The axle of a prosthetic knee. The thigh-side head turns on it between the two cheeks of the shank's frame. Distances are from the middle of the knee.
- Cheeks: inner faces at 17 mm, bores of 14 mm, and a flat pocket floor at 21.5 mm on each side.
- Head: two lined bushes of 14 mm bore, each reaching from 4.9 to 16.9 mm.
- A washer 2.5 mm thick sits in each pocket, drawn inward by an M5 × 10 countersunk screw. Together they must keep the cheeks from spreading.
- Load: 9.2 kN across the axle, which is 6.8 from the damper and 2.4 from a stumble. The head swings through 120 degrees, for 3 million steps.
- Sweat and rain get in.
- Quantity: 400 a year.

Each side carries 4.6 kN, and the middle of the bush lies 8.35 mm from the middle of the cheek's bore. That makes 38 N m on a 14 mm section, or about 143 MPa, so strength is easy. The bushes' linings set the surface: it must be hard, smooth and free of rust. I take stainless 420, turned, hardened and ground to 13.98 mm.

The length is 42.9 mm, 0.1 less than the distance between the pocket floors. The washers therefore touch the cheeks first and draw them in until they seat on the shaft, which fixes the fork's width. Each end has an M5 thread 9 mm deep, for the 7.5 mm of screw that passes the washer, with a 0.8 mm lead-in. The outer edges have 0.4 mm chamfers, so the shaft slides through both bushes without scraping them.

CAD program (build123d, mm):

```python
"""Main shaft."""

import math
from collections import namedtuple
from build123d import *

LEAD = 0.4  # chamfer of the shaft's outer edges
FRAME_OUT = 24
SHAFT_D = 14
WASHER_T = 2.5
WASHER_SCREW = 5


def turned(profile):
    """A solid of revolution about z through corners (diameter, z); (diameter, z, radius) is reached by an arc."""
    edges = []
    for a, b in zip(profile, [*profile[1:], profile[0]]):
        start, end = Vector(a[0] / 2, 0, a[1]), Vector(b[0] / 2, 0, b[1])
        if len(b) == 2:
            edges.append(Edge.make_line(start, end))
        else:
            chord = end - start
            rise = math.copysign(abs(b[2]) - math.sqrt(b[2] ** 2 - chord.length**2 / 4), b[2])
            edges.append(Edge.make_three_point_arc(start, (start + end) / 2 + Vector(chord.Z, 0, -chord.X).normalized() * rise, end))
    return Solid.revolve(Face(Wire(edges)), 360, Axis.Z)


def groove(d, root, middle, width):
    """The corners of a square groove, going up."""
    return [(d, middle - width / 2), (root, middle - width / 2), (root, middle + width / 2), (d, middle + width / 2)]


Bore = namedtuple("Bore", "at along d depth kind thread pitch lead", defaults=("drill", 0, 0, 0))
COARSE = {1.6: 0.35, 2: 0.4, 2.5: 0.45, 3: 0.5, 4: 0.7, 5: 0.8, 6: 1, 7: 1, 8: 1.25, 10: 1.5}
POINT = 0.3  # a drill's point, in diameters


def tapped(at, along, d, thread, depth=None, pitch=None, kind="drill"):
    pitch = pitch or COARSE[d]
    return Bore(at, along, d, depth or thread + 3 * pitch, kind, thread, pitch)


def core(hole):
    """The size that a hole is drilled to."""
    return round(hole.d - hole.pitch + 0.001, 2 if hole.d < 3 else 1) if hole.thread else hole.d


def drilled(holes):
    """The solids that a list of holes takes away."""
    out = []
    for h in holes:
        mouth = [(h.d + 2 * h.lead, 0), (h.d, h.lead)] if h.lead else [(h.d, 0)]
        step = [(h.d, h.thread), (core(h), h.thread)] if 0 < h.thread < h.depth else []
        d = core(h) if step else h.d
        profile = [(0, -2), (mouth[0][0], -2), *mouth[not h.lead:], *step, (d, h.depth), (0, h.depth + POINT * d * (h.kind in ("drill", "step")))]
        out.append(Plane(h.at, z_dir=h.along) * turned(profile))
    return out


WASHER_Y = FRAME_OUT - WASHER_T


def pin_profile(d, length, grooves=()):
    half = length / 2
    return [(0, -half), (d - 2 * LEAD, -half), (d, LEAD - half), *(c for g in grooves for c in groove(d, *g)), (d, half - LEAD), (d - 2 * LEAD, half), (0, half)]


SHAFT_L = 2 * WASHER_Y - 0.1  # the end screws draw the cheeks in until their washers seat on the shaft
SHAFT_PROFILE = pin_profile(SHAFT_D - 0.02, SHAFT_L)
SHAFT_HOLES = [tapped((0, 0, way * SHAFT_L / 2), (0, 0, -way), WASHER_SCREW, 9)._replace(lead=0.8) for way in (-1, 1)]

with BuildPart() as shaft:
    add(turned(SHAFT_PROFILE))
    add(drilled(SHAFT_HOLES), mode=Mode.SUBTRACT)

result = shaft.part
```
